At one end of a robot vacuum's floating brush tray, a housing must hold the roller's drive. Datum: the roller's axis at the tray's end face; places are (forward, up). The roller's gear, of 13.8 mm tip radius, turns in a ball bearing 16 mm across and 5 mm wide, from 3.4 mm inside the tray to 1.6 mm outside. A 3 mm pin at (-17.0, 4.4) carries a pulley of 12.5 mm radius. The motor sits on the tray's side at (-26.5, 28.5), with a 10 mm boss and two M2.5 threads 8 mm from its axis, square to the line toward the pin. The tray takes 2.9 mm screws at (-25.5, -6) and (-3.5, 25.3). Its end wall has an opening 20 mm wide round the roller's axis, open below and chamfered by 0.6 mm. A cover closes the housing 11.1 mm outboard and holds the pin's far end. Its rim and the pads of its three 2.2 mm screws, at (17.8, -11.3), (-37.5, 12.5) and (-12.0, 32.0), reach 1.8 mm in. It also bears a pivot at (-38.5, -3.5), about which the tray floats down by up to 7 degrees. Room: 27 mm ahead, 46 mm behind, 47 mm above; the floor is 23.5 mm below. Peak roller torque is 0.25 N m. 300,000 yearly.

One piece should hold bearing, pin and motor, as their distances set gear mesh and belt tension. PBT with 30% glass is stiff enough and keeps its size beside a warm motor.

The tooth force is 0.25 / 0.0132 = 19 N, so thin walls do: 1.6 mm for the floor and 1.7 mm round the sides. The outline wraps gear, pulley and belt, and stays 7.3 mm above the floor while the tray is up, and 1.2 mm when it is fully down.

A boss 19.6 mm across reaches 4.4 mm into the tray. It holds the bearing in a press seat of 15.94 mm against a 1 mm shoulder. The pin's hole is 2.99 mm, a snug fit; the cover keeps the pin upright. The motor's boss centres in a 10.1 mm hole, and its screws go in from the gear side.

Three inner posts take the cover's screws. Standing free, the foremost post would be only 0.04 mm off the lower wall at its tip and about 0.6 mm off the front wall, which would leave the mould a blade of steel too thin to last. So the gap between this post and both walls is filled from the floor to the post's tip, 7.7 mm high. This corner is up to 4 mm thick beside the screw's hole, and may sink a little on its outside, where nothing bears on it. The corners between floor and walls have 0.8 mm radii. All features draw along the roller's axis, so the mould needs no slides.

CAD program (FreeCAD, mm):

```python
"""Drive case, drawn in (forward, up) from the robot's middle at floor level; the roller's axis is at ROLLER.
z = 0 is the tray's end face, and z points into the tray."""

import math
import FreeCAD as App
import Part
from FreeCAD import Vector

SIDES = (1, -1)  # of the line from the motor to the pin
DRAFT = 0.7  # degrees, on all moulded walls
THIN_BLEND = 0.8
CLEAR = 3.3  # for 2.9 mm thread-forming screws
SMALL_PILOT = 1.8
SMALL_BOSS = 4.8
TIGHT, LAND = 0.06, 2.8  # interference of press fits in mouldings, and the length over which they grip
SNUG = 0.01
CASE_FLOOR = 1.6
ROLLER = (22.5, 23.5)
TRAY_REAR = -21.5
BRUSH_MOTOR = (-4, 52)  # (forward, up)
BELT_SPAN = 25.85
ROLLER_MESH = (0.8, 11, 33)
DRIVE_INSIDE = 11.1
DRIVE_SCREWS, DRIVE_COVER_SCREWS = [(-3, 17.5), (19, 48.8)], [(40.3, 12.2), (-15, 36), (10.5, 55.5)]


def polar(r, degrees, centre=(0, 0)):
    return centre[0] + r * math.cos(math.radians(degrees)), centre[1] + r * math.sin(math.radians(degrees))


def discs(d, spots, start, end, draft=DRAFT):
    """Round solids with the diameter d at the height start that narrow toward end."""
    height = abs(end - start)
    way = Vector(0, 0, math.copysign(1, end - start))
    r = d / 2
    if not draft:
        return [Part.makeCylinder(r, height, Vector(x, y, start), way) for x, y in spots]
    tip = r - height * math.tan(math.radians(draft))
    return [Part.makeCone(r, tip, height, Vector(x, y, start), way) for x, y in spots]


def outline(corners, z, inset=0):
    """A convex polygon, counterclockwise, moved inward by inset; a corner (x, y, r) is rounded."""
    points = [Vector(c[0], c[1], z) for c in corners]
    ways = [(b - a).normalize() for a, b in zip(points, points[1:] + points[:1])]
    turns = []
    for i, corner in enumerate(corners):
        a, b = ways[i - 1], ways[i]
        r = corner[2] if len(corner) > 2 else 0
        inward = (b - a) * (1 / a.cross(b).z)
        if r:
            centre = points[i] + inward * r
            radius = r - inset
            middle = (a - b).normalize()
            turns.append([centre + Vector(a.y, -a.x, 0) * radius,
                          centre + middle * radius,
                          centre + Vector(b.y, -b.x, 0) * radius])
        else:
            turns.append([points[i] + inward * inset])
    edges = []
    for turn, following in zip(turns, turns[1:] + turns[:1]):
        if len(turn) == 3:
            edges.append(Part.Arc(*turn).toShape())
        edges.append(Part.LineSegment(turn[-1], following[0]).toShape())
    return Part.Wire(edges)


def drafted(corners, start, end, inset=0):
    """A solid that rises from the outline at the height start and narrows toward end."""
    narrowing = abs(end - start) * math.tan(math.radians(DRAFT))
    return Part.makeLoft([outline(corners, start, inset), outline(corners, end, inset + narrowing)], True, True)


def holes(d, spots, start, end):
    return discs(d, spots, start, end, 0)


def seat(d, spot, floor, mouth, land=LAND):
    """A seat that grips: without draft from its floor over the land, then opening into a lead-in."""
    edge = floor + math.copysign(land, mouth - floor)
    return holes(d, [spot], floor, edge) + discs(d, [spot], edge, mouth, -2)


def span(mesh):
    return mesh[0] * (mesh[1] + mesh[2]) / 2


BRUSH_SPAN = math.dist(ROLLER, BRUSH_MOTOR)
COUNTER_BEARING = math.degrees(math.atan2(BRUSH_MOTOR[1] - ROLLER[1], BRUSH_MOTOR[0] - ROLLER[0])
                               + math.acos((span(ROLLER_MESH) ** 2 + BRUSH_SPAN ** 2 - BELT_SPAN ** 2) / (2 * span(ROLLER_MESH) * BRUSH_SPAN)))
COUNTER = polar(span(ROLLER_MESH), COUNTER_BEARING, ROLLER)
BELT_BEARING = math.degrees(math.atan2(COUNTER[1] - BRUSH_MOTOR[1], COUNTER[0] - BRUSH_MOTOR[0]))
BRUSH_MOTOR_SCREWS = [polar(8, BELT_BEARING + 90 * side, BRUSH_MOTOR) for side in SIDES]

drive_plan = [(TRAY_REAR, 12, 3), (-15.5, 7.3, 3), (26, 7.3), (45, 8.4, 3), (45, 27, 6), (22, 54, 8), (6, 65, 8), (-13, 65, 8), (TRAY_REAR, 50, 8)]

case = drafted(drive_plan, -DRIVE_INSIDE, 0)
case = case.cut(drafted(drive_plan, -DRIVE_INSIDE, -CASE_FLOOR, 1.7))
case = case.fuse(discs(19.6, [ROLLER], 0, 4.4)[0]).removeSplitter()  # seat of the ball bearing 688

# inside corners: around the floor, and around the root of the bearing's seat
seat_root = Vector(ROLLER[0], ROLLER[1], 0)
corners = [e for e in case.Edges
           if abs(e.CenterOfMass.z + CASE_FLOOR) < 0.001 or (e.CenterOfMass - seat_root).Length < 0.01]
case = case.makeFillet(THIN_BLEND, corners)

forward, up = DRIVE_COVER_SCREWS[0]  # this post is joined to both walls, as the gaps would be too thin for the mould's steel
boss_tip = -DRIVE_INSIDE + 1.8
post = drafted([(forward - 2.2, 9), (44, 9, 2), (44, up + 2.2), (forward, up + 2.2), (forward - 2.2, up)], -CASE_FLOOR, boss_tip)
case = case.multiFuse([post] + discs(SMALL_BOSS, DRIVE_COVER_SCREWS, -CASE_FLOOR, boss_tip)).removeSplitter()

cuts = discs(SMALL_PILOT, DRIVE_COVER_SCREWS, boss_tip, boss_tip + 7, 0.5)
cuts += seat(16 - TIGHT, ROLLER, 3.4, -CASE_FLOOR)
cuts += holes(13.5, [ROLLER], 3.4, 4.4)
cuts += holes(3 - SNUG, [COUNTER], 0, -CASE_FLOOR)
cuts += holes(10.1, [BRUSH_MOTOR], 0, -CASE_FLOOR)
cuts += holes(2.8, BRUSH_MOTOR_SCREWS, 0, -CASE_FLOOR)
cuts += holes(CLEAR, DRIVE_SCREWS, 0, -CASE_FLOOR)
for tool in cuts:
    case = case.cut(tool)

result = case.removeSplitter()
Part.show(result)
```
